Full wafer racks, 11.3 kg each, get stacked two high and mustn't slide off one another. One of these locators sits on top of each side wall, halfway back.
- Datum: the wall's flat top, 10.5 mm wide, in aluminium.
- Wall: a reamed hole, 4.0 mm across and 7 mm deep, 4.25 mm from the inner edge.
- Rack above: its foot has a socket 5.8 mm across and 4 mm deep, and must rest on the wall top, not on the locator.
- The operator lowers the rack by hand and can't see the sockets.
- Worst load: a sideways shove equal to the upper rack's weight, 111 N, on one locator.
- It must stay in place for good, through washing in deionised water.
- 1,200 a year.

Blind stacking calls for a shape that finds its own hole. The head is 5 mm across with a 2 mm radius round its top, so only a 1 mm flat is left and the socket can arrive more than 2 mm off and still drop over it. Below the radius 1 mm of straight side remains to locate the rack, with 0.4 mm of play all round. At 3 mm tall the head stays 1 mm short of the socket's floor.

The shank is 4.03 mm in a 4.0 mm hole, a press fit that needs no thread or glue. It's 6 mm long, so it can't bottom out, and a 0.4 mm chamfer starts it straight. The head's shoulder stops it on the wall top.

A shove of 111 N puts about 9 MPa of shear on the shank. Strength doesn't choose the material, then; 303 does, because it turns cleanly from bar and, passivated, stands the washing.

The model, in build123d:

```python
"""Stacking pin."""

from build123d import *

STACK_D, STACK_H, STACK_R = 5, 3, 2
STACK_SEAT, STACK_TIGHT, STACK_L, STACK_LEAD = 4, 0.03, 6, 0.4  # the hidden shank is knurled and drawn plain
ON_BASE = (Align.CENTER, Align.CENTER, Align.MIN)

with BuildPart() as pin:
    Cylinder(STACK_D / 2, STACK_H, align=ON_BASE)
    fillet(pin.edges().sort_by(Axis.Z)[-1], STACK_R)
    with BuildSketch():
        Circle((STACK_SEAT + STACK_TIGHT) / 2)
    extrude(amount=-STACK_L)
    chamfer(pin.edges().sort_by(Axis.Z)[0], STACK_LEAD)

result = pin.part
```
